Between a servo motor's brake housing and its stator housing sits a closing ring. It is added last over the brake, so that the brake can be inspected before. Datum: the front joint face and the shaft's axis; x is across, y up.
- The two joint faces are 17.5 apart. Both neighbours have bores of 135, at least 6 deep, to centre on.
- Eight M5 tie bolts pass at (±27.5, ±69.5) and (±69.5, ±27.5). They clamp with 4 kN each, 6.9 kN hot.
- One dowel of 4 at each joint, at (39.5, -65.5), held in this piece.
- Brake parts and leads inside reach a radius of 64.
- The brake housing's grooves for the mounting screws run on into this piece, with at least 11 mm of free radius round (±58.3, ±58.3), to a depth of 13.
- A countersunk M6 x 10 plug enters the top at x = 37.5, where the surface slopes by 10°.
- The outside continues a cross of 154 with arms 95 wide.
- Coolant spray must stay out. 3,000 a year.

The outline is a cross with pockets that stop short of the rear face, so a sawn extrusion would still need all four of them milled. It is A356 from a gravity die that parts at the rear edge, with 1.5° of draft toward the front.

Each end has a turned spigot 5 long and 0.04 smaller than its bore. A groove 2 wide takes an O-ring of 1.5 cord and leaves it 1.15, a squeeze of 23 %, which keeps coolant out at both joints. The bore is 129.6, so the leads inside have 0.8 to spare and 1.5 of metal stays under the grooves.

The key's pockets have a radius of 12 and end at 15, so the last 2.5 keep the full outline of the cross. Tie bolts get holes of 6.6. The dowel hole is 4.0 right through, so one drilling holds both dowels and lines up the two joints. The M6 hole is blind and opens no way to the inside.

The part in CadQuery (millimetres):

```python
"""Band."""

import cadquery as cq
from math import cos, radians, sin, tan

BAND_AT = 74.5
HOUSING_AT = 92
BAND_L = HOUSING_AT - BAND_AT
BODY, FLAT, SLOPE = 77, 30, 10
ARM, ROOT_R, EDGE_R = 47.5, 10, 1.2
PANEL, PANEL_DEPTH = 28, 1.1
GROOVE_R, GROOVE_END = 12, 89.5  # room for the mounting bolts' key
STOCK = 1.2  # machining stock on the gravity die castings
DRAFT = 1.5  # of the gravity dies
SEAM, BLEND = 0.4, 1.2  # edge break at the seams; cove at the grooves' ends
MOUNT_PCD = 165
TIE_A = 27.5
TIE_B = 69.5
TIE_HOLE = 6.6
TIES = [(s * a, t * b) for a, b in ((TIE_A, TIE_B), (TIE_B, TIE_A)) for s in (1, -1) for t in (1, -1)]
FRONT_FIT = 135
FIT_PLAY = 0.04
FIT_L = 5
CORD_GROOVE_W = 2
CORD_GROOVE_DEPTH = 1.15
DOWEL_XY = (39.5, -65.5)
DOWEL_D = 4
PLUG_Y = 37.5
PLUG_HEAD = 13.44
PLUG_SUNK = 0.18
PLUG_Z = BODY - (PLUG_Y - FLAT) * tan(radians(SLOPE))
PLUG_TAP = (6, 1, 12.5, 15)


def lean(length, angle):
    return length * tan(radians(angle))


def turned_by(point, angle):
    a = radians(angle)
    return point[0] * cos(a) - point[1] * sin(a), point[0] * sin(a) + point[1] * cos(a)


def half_section(*points):
    """A closed outline of (radius, z) to revolve about z."""
    return cq.Workplane("XZ").polyline(points).close()


def cross_section(z=0, grow=0):
    """The body's outline at z: fuller all round by grow, with the two side panels' walls at 45 degrees."""
    half, arm, panel = BODY + grow, ARM + grow, PANEL - grow
    floor, low = half - PANEL_DEPTH, panel - PANEL_DEPTH
    tip = half - lean(arm - FLAT, SLOPE)
    points = []
    for a in (0, 90, 180, 270):
        recess = [(half, -panel), (floor, -low), (floor, low), (half, panel)] if a in (0, 180) else []
        side = [(half, -FLAT), *recess, (half, FLAT), (tip, arm), (arm, arm), (arm, tip)]
        points += [turned_by(p, a) for p in side]
    outline = (
        cq.Sketch()
        .polygon(points + points[:1])
        .vertices()
        .filter(lambda v: max(abs(v.X), abs(v.Y)) < arm + 1)
        .fillet(ROOT_R - grow)
        .reset()
        .vertices()
        .filter(lambda v: abs(min(abs(v.X), abs(v.Y)) - arm) < 0.01 and max(abs(v.X), abs(v.Y)) > arm + ROOT_R + 1)
        .fillet(EDGE_R + max(grow, 0))
        .reset()
    )
    return outline.moved(cq.Location(cq.Vector(0, 0, z)))


def spigot_outline(fit, face, way):
    """(radius, z) of a spigot with its O-ring groove, from the joint face to the tip."""
    r, a, b = (fit - FIT_PLAY) / 2, (FIT_L - CORD_GROOVE_W) / 2, (FIT_L + CORD_GROOVE_W) / 2
    floor = fit / 2 - CORD_GROOVE_DEPTH
    return [(x, face + way * z) for x, z in ((r, 0), (r, a), (floor, a), (floor, b), (r, b), (r, FIT_L - 0.5), (r - 0.5, FIT_L))]


def spigot_cut(fit, face, way):
    """What the lathe takes off a joint face and its spigot."""
    return half_section(*spigot_outline(fit, face, way), (60, face + way * FIT_L), (60, face + way * 9), (100, face + way * 9), (100, face)).revolve()


def plug_section(d, pitch, thread, depth):
    """A blind tapped hole from z = 0 downward, with a 90 degree countersink that is open above."""
    core, head = (d - pitch) / 2, PLUG_HEAD / 2 + PLUG_SUNK
    return half_section(
        (0, 5), (head, 5), (head, 0), (d / 2, d / 2 - head), (d / 2, -thread),
        (core, -thread), (core, -depth), (0, -depth - lean(core, 20)),
    )


MOUNTS = [turned_by((MOUNT_PCD / 2, 0), a) for a in (45, 135, 225, 315)]
BAND_BORE = 64.8
PLUG_PLACE = cq.Plane(
    origin=(PLUG_Y, PLUG_Z - 0.1, BAND_L / 2),
    xDir=(0, 0, 1),
    normal=(sin(radians(SLOPE)), cos(radians(SLOPE)), 0),
)


def band_casting():
    """The ring between brake housing and stator housing. The die parts at its rear edge."""
    nose, seat, half = FIT_L + STOCK, FRONT_FIT / 2 + STOCK, lean(BAND_L / 2, DRAFT)
    body = (
        cq.Workplane()
        .placeSketch(
            cross_section(-STOCK, -half - SEAM - 0.1),
            cross_section(0, -half - SEAM),
            cross_section(SEAM, -half),
            cross_section(BAND_L - SEAM, half),
            cross_section(BAND_L, half - SEAM),
            cross_section(BAND_L + STOCK, half - SEAM - 0.1),
        )
        .loft(ruled=True)
    )
    groove = (
        cq.Workplane(obj=cq.Solid.makeCone(GROOVE_R + 2 * half, GROOVE_R, BAND_L))
        .faces(">Z")
        .edges()
        .fillet(BLEND)
    )
    for x, y in MOUNTS:
        body = body.cut(groove.translate((x, y, GROOVE_END - BAND_AT - BAND_L)))
    body = body.union(
        half_section((0, -nose), (seat - 0.2, -nose), (seat, 0), (seat, BAND_L), (seat - 0.2, BAND_L + nose), (0, BAND_L + nose)).revolve()
    )
    return body.cut(
        half_section((0, -nose), (BAND_BORE - STOCK - 0.6, -nose), (BAND_BORE - STOCK + 0.3, BAND_L + nose), (0, BAND_L + nose)).revolve()
    )


def make_band():
    plug = plug_section(*PLUG_TAP).revolve().val().moved(PLUG_PLACE.location)
    return (
        band_casting()
        .cut(spigot_cut(FRONT_FIT, 0, -1))
        .cut(spigot_cut(FRONT_FIT, BAND_L, 1))
        .cut(cq.Workplane().circle(BAND_BORE).extrude(2 * BAND_L, both=True))
        .cut(cq.Workplane().pushPoints(TIES).circle(TIE_HOLE / 2).extrude(BAND_L))
        .cut(cq.Workplane().pushPoints([DOWEL_XY]).circle(DOWEL_D / 2).extrude(BAND_L))
        .cut(cq.Workplane(obj=plug))
    )


result = make_band()
```
